- Non-turning nut that raises and lowers a small spring-loaded arm in fine steps.
- Datum: the motor's mounting face; z up, on the spindle's axis.
- Spindle: M3 x 0.5, steel, reaching z 7. It turns but doesn't move along its axis.
- Guide: a 6 mm aluminium plate on the motor's face. From below it has a slot 9 x 6.05, up to z 4; above that a 5 mm bore.
- The arm's rounded aluminium nose, 7 wide, rests on top at z 9 in mid-travel.
- Travel: 0.4 up and 0.4 down, ended by solid stops.
- Load: 3 N downward, always in the same direction.
- 3,000 a year, two per instrument.

The slot can stop rotation, so the lower end is a hexagon 6 mm across flats, with 0.05 of play in the 6.05 width. I turn it from brass hexagon bar: the flats are already there, and brass runs well on a steel spindle.

The hexagon is 3.2 high in a slot 4 deep. That leaves 0.8 mm, exactly the travel: down, it meets the motor's face; up, the plate. No separate stops are needed.

Above it the neck is 4.95 mm, guided by the 5 mm bore. Total length is 8.6, so with the base at 0.4 the top stands at z 9. The M3 thread goes right through. The spindle engages it for 6.2 to 7 mm and never reaches the top, so it can't touch the arm. The nose rests on the rim round the hole.

Since the load always pushes down, thread play stays on one side.

The part in CadQuery (millimetres):

```python
"""Plunger. The micrometer's nut: its hexagon slides in the bed, the 6 mm plate, and cannot turn. The last steps always come from below, so its play is not felt.
Drawn from its own base, which stands 0.4 above the motor's face in mid-travel. BED_Z and PLUNGER_TOP are heights in the instrument, where that face is at 82."""

from math import cos, radians
import cadquery as cq

BED_Z = 88
BED = (103, 84, 6)
PLUNGER_TOP = 91
ALIGN = 0.4
PLUNGER_AF = 6
PLUNGER_HEX = 3.2
PLUNGER_BORE = 5
PLUNGER_L = PLUNGER_TOP - (BED_Z - BED[2] + ALIGN)


result = (
    cq.Workplane("XY")
    .polygon(6, PLUNGER_AF / cos(radians(30)))
    .extrude(PLUNGER_HEX)
    .faces(">Z")
    .workplane()
    .circle((PLUNGER_BORE - 0.05) / 2)
    .extrude(PLUNGER_L - PLUNGER_HEX)
    .faces(">Z")
    .workplane()
    .hole(3)
)
```
